The foot of a robot arm is open underneath so that its supply wires can be fitted, and this piece closes it afterwards against dust and cleaning water. It goes into a recess 142.6 mm across and 3 mm deep in the cast foot, whose bottom face stands directly on a pedestal; above it lies a ring of foam, 119 to 126 mm across and 1 mm thick, in a groove 0.7 mm deep, and four M3 threads stand on a 132.5 mm circle at 45° to the foot's sides. It carries no load beyond squeezing the foam, is taken off only for service, and 600 are made each year.

Nothing may stand below the foot's bottom face, so both plate and screw heads must stay within the 3 mm recess. A 2.5 mm plate leaves 0.5 mm to the pedestal. It also takes an M3 countersunk head, about 1.9 mm high, without the head breaking through.

The plate is 142 mm across, 0.3 mm clear all round. Outside the foam it rests on the casting, metal on metal. The groove's 0.7 mm therefore sets the foam's squeeze at 30%, however hard the screws are driven.

5052 sheet resists cleaning water without paint. A flat disc needs no tool: a laser cuts the outline, and the four holes are drilled and countersunk in a jig.

The model, in CadQuery:

```python
"""Base floor."""

import cadquery as cq

SCREW_D = 3
CLEARANCE = 3.4
FLOOR_D = 142
FLOOR_T = 2.5
FLOOR_PCD = 132.5

result = (
    cq.Workplane("XY", origin=(0, 0, 0.5))
    .circle(FLOOR_D / 2)
    .extrude(FLOOR_T)
    .faces("<Z")
    .workplane()
    .polarArray(FLOOR_PCD / 2, 45, 360, 4)
    .cskHole(CLEARANCE, 2.24 * SCREW_D, 90)
)
```
